Between a pool cleaner's pump duct and its outlet, one part must narrow the stream and keep children's fingers from the propeller. Heights are from the duct's top edge.

- Duct: 66 mm bore, 71 mm outside. Two opposite keys, 2 mm wide near the top, stand out to 73.8 mm across and end 1 mm below the edge.
- Outlet throat above: 55 mm bore, its lower edge at +14 mm. It holds this part down, but must not press on it.
- Propeller: its blades end at -8 mm, its hub at -5 mm and its screw head at -0.9 mm.
- Probe: 8.6 mm across (IEC 61032, probe 18) may not pass.
- Service: it lifts out by hand through an 83.6 mm hole once the outlet is off, and the propeller follows.
- Flow: about 16 m³/h upward. Wet, chlorinated, some sun.
- Quantity: 5,000 a year.

I make the cone and the guard one piece, so nobody can refit the nozzle and forget the guard. The bore runs from 66 mm to 55 mm over 13.2 mm of height, which leaves 0.8 mm under the outlet.

Five parallel bars cross the mouth at a pitch of 9.3 mm. They are 1.5 mm thick there, so the gaps are 7.8 mm, and 8.2 mm beside the outer bars. Four bars evenly spread would leave (55 - 6) / 5 = 9.8 mm and let the probe through. The bars are 6 mm deep along the flow and end well above the propeller's screw. Alone they would be too slender to keep their gaps. In ASA (2,200 MPa) the middle one, 55 mm long and 1.4 mm thick on average, would resist a sideways push with only 192 × 2,200 × (6 × 1.4³ / 12) / 55³ = 3.5 N per mm. About 1.5 N would spread two neighbours by the missing 8.6 - 7.8 = 0.8 mm, and a lightly pushed probe would pass.

So three cross bars of the same section, 14 mm apart, tie all five to each other and to the wall. Clamped every 14 mm, a bar would be (55 / 14)³ = 61 times as stiff. The joints turn a little, so I count on 35 times, about 120 N per mm. Spreading two neighbours then takes 0.4 × 120 = 48 N. The probe's round tip is a wedge, though, and needs less. It meets the most resistance when each bar has given 0.26 mm and pushes back with 31 N on a slope of 0.26. That takes a push of 2 × 31 × 0.26 = 16 N, and more with friction. Two cross bars, 18.6 mm apart, would hold back only about half of that. The three cover a further 8% of the mouth, so the water passes the gaps at 2.4 m/s instead of 2.2. Whether a pushed probe can still spread them is to be tested.

A skirt drops 4 mm over the duct with 0.15 mm of play all round. Its two slots take the keys, so swirl can't turn it. At 75 mm across it passes the 83.6 mm hole.

It is injection moulded in ASA and parted at the skirt's foot. The bars taper by 1 degree to leave the tool.

CAD program (CadQuery, mm):

```python
"""Pump nozzle. z points up, and the duct's top edge lies at z = 174."""

import cadquery as cq

THROAT_R = 27.5
THROAT_Z = 188
DUCT_R, DUCT_WALL, DUCT_TOP, DUCT_KEY, NOZZLE_SKIRT, NOZZLE_PLAY, NOZZLE_LIFT = 33, 2.5, 174, 2.4, 4, 0.15, 0.8
GUARDS, GUARD_PITCH, GUARD_T, GUARD_H = 5, 9.3, 1.5, 6  # unpushed, no gap passes a child's finger, 8.6 mm (IEC 61032, probe 18)
GUARD_TIES, GUARD_TIE_PITCH = 3, 14  # cross bars, which keep a pushed finger from spreading the gaps


def turned(*profile):
    """A solid of revolution about z through (r, z) corners."""
    return cq.Workplane("XZ").polyline(profile).close().revolve(360, (0, 0), (0, 1))


def pad(w, h, z0, z1, draft, nx=1, ny=1, pitch=1):
    """A grid of rectangles, each w by h at z0, that narrow toward z1."""
    plane = cq.Plane(origin=(0, 0, z0), xDir=(1, 0, 0), normal=(0, 0, z1 - z0))
    return cq.Workplane(plane).rarray(pitch, pitch, nx, ny).rect(w, h).extrude(abs(z1 - z0), taper=draft)


NOZZLE_TOP = THROAT_Z - NOZZLE_LIFT


def nozzle_keyways():
    return pad(DUCT_KEY + 0.8, 2 * (DUCT_R + DUCT_WALL + 3), DUCT_TOP - NOZZLE_SKIRT, DUCT_TOP - 0.3, 4)


def make_pump_nozzle():
    """Narrows the duct to the outlet's throat, and guards the propeller; with the outlet off it lifts out, and the propeller after it."""
    skirt, foot = DUCT_R + DUCT_WALL + NOZZLE_PLAY, DUCT_TOP - NOZZLE_SKIRT
    nozzle = turned(
        (DUCT_R, DUCT_TOP), (THROAT_R + 0.1, NOZZLE_TOP - 2), (THROAT_R, NOZZLE_TOP),
        (THROAT_R + DUCT_WALL - 0.2, NOZZLE_TOP), (THROAT_R + DUCT_WALL - 0.1, NOZZLE_TOP - 1.4),
        (DUCT_R + 1.6, DUCT_TOP + 1.6), (skirt + 1.7, DUCT_TOP + 1.6), (skirt + 1.8, foot),
        (skirt + 0.5, foot), (skirt + 0.05, foot + 0.6), (skirt, DUCT_TOP),
    ).cut(nozzle_keyways())

    bars = pad(GUARD_T, 2 * DUCT_R, NOZZLE_TOP, NOZZLE_TOP - GUARD_H, 1, nx=GUARDS, pitch=GUARD_PITCH)
    ties = pad(2 * DUCT_R, GUARD_T, NOZZLE_TOP, NOZZLE_TOP - GUARD_H, 1, ny=GUARD_TIES, pitch=GUARD_TIE_PITCH)
    bore = turned((0, DUCT_TOP), (DUCT_R + 1, DUCT_TOP), (THROAT_R + 1, NOZZLE_TOP - 2), (THROAT_R + 1, NOZZLE_TOP), (0, NOZZLE_TOP))
    guard = bars.union(ties).intersect(bore)
    return nozzle.union(guard)


result = make_pump_nozzle()
```
